- Bolts a stainless tube vacuum-tight onto an aluminium block. The same flange serves six holder sleeves, a gauge stub and a pumping riser.
- Datum: the block's flat seat, on the port's axis.
- Seat: 14 mm bore and four M4 threads, 7 mm deep, on a 38 mm circle.
- Seal: one FKM O-ring, 24 x 2 mm.
- Tubes: 21 or 24 mm outside, each with a 19.95 mm spigot that ends 2.5 mm above the seat. The joint must be vacuum-tight and leave no gap on the vacuum side.
- Four ports stand in a row at 54 mm pitch.
- Loads: vacuum inside, or at most 0.3 bar above the room. On the riser, a bellows under vacuum pulls sideways with 0.101 x 296 mm² = 30 N, 151 mm from the seat: 30 N x 0.151 m = 4.5 N m.
- Inside: oxygen plasma products, no dirt traps wanted.
- 480 a year.

One flange for all eight ports means one series of 480 pieces a year. I turn it from 304, the same family as the tubes it is welded to, drill the screw holes, and electropolish it after welding.

The disc is 46 mm across and 6 mm thick. At 54 mm pitch that leaves 8 mm between neighbours. Screw heads of 7 mm on the 38 mm circle stay 3.5 mm clear of a 24 mm tube.

The 20 mm bore takes the spigot with 0.05 mm of play, and a 0.3 mm chamfer leads it in. The ring's groove is 2.7 mm wide and 1.55 mm deep, so a 2 mm cord is squeezed by 0.45 / 2 = 22%.

Welding pulls a thin disc out of flat. Face and groove are therefore finished afterwards. The seam lies 2.5 mm deep, 0.95 mm below the groove's floor, so this cut does not open it.

The part in CadQuery (millimetres):

```python
"""Port flange."""

import math
import cadquery as cq

CLEAR = {2: 2.2, 3: 3.4, 4: 4.5, 5: 5.5, 6: 6.6, 8: 9}
KF_TUBE = 20
GROOVE = {1.5: (2, 1.15), 2: (2.7, 1.55), 2.5: (3.3, 1.95), 3: (3.9, 2.3), 3.5: (4.6, 2.65)}  # cord: width, squeezed height
FLANGE_D, FLANGE_T, FLANGE_RING = 46, 6, 24
FLANGE_SCREWS = [(19 * math.cos(math.radians(a)), 19 * math.sin(math.radians(a))) for a in (45, 135, 225, 315)]


def ring_groove(bore, cord, gap=0.0):
    width, height = GROOVE[cord]
    return (
        cq.Workplane("XY")
        .circle((bore + cord + width) / 2)
        .circle((bore + cord - width) / 2)
        .extrude(height - gap)
    )


ring = (
    cq.Workplane("XY")
    .circle(FLANGE_D / 2)
    .extrude(FLANGE_T)
    .faces(">Z")
    .edges()
    .chamfer(0.5)
    .faces(">Z")
    .workplane(origin=(0, 0, FLANGE_T))
    .hole(KF_TUBE)
    .faces(">Z")
    .edges(cq.selectors.RadiusNthSelector(0))
    .chamfer(0.3)
    .cut(ring_groove(FLANGE_RING, 2))
)
screw_holes = cq.Workplane("XY").pushPoints(FLANGE_SCREWS).circle(CLEAR[4] / 2).extrude(FLANGE_T)

result = ring.cut(screw_holes)
```
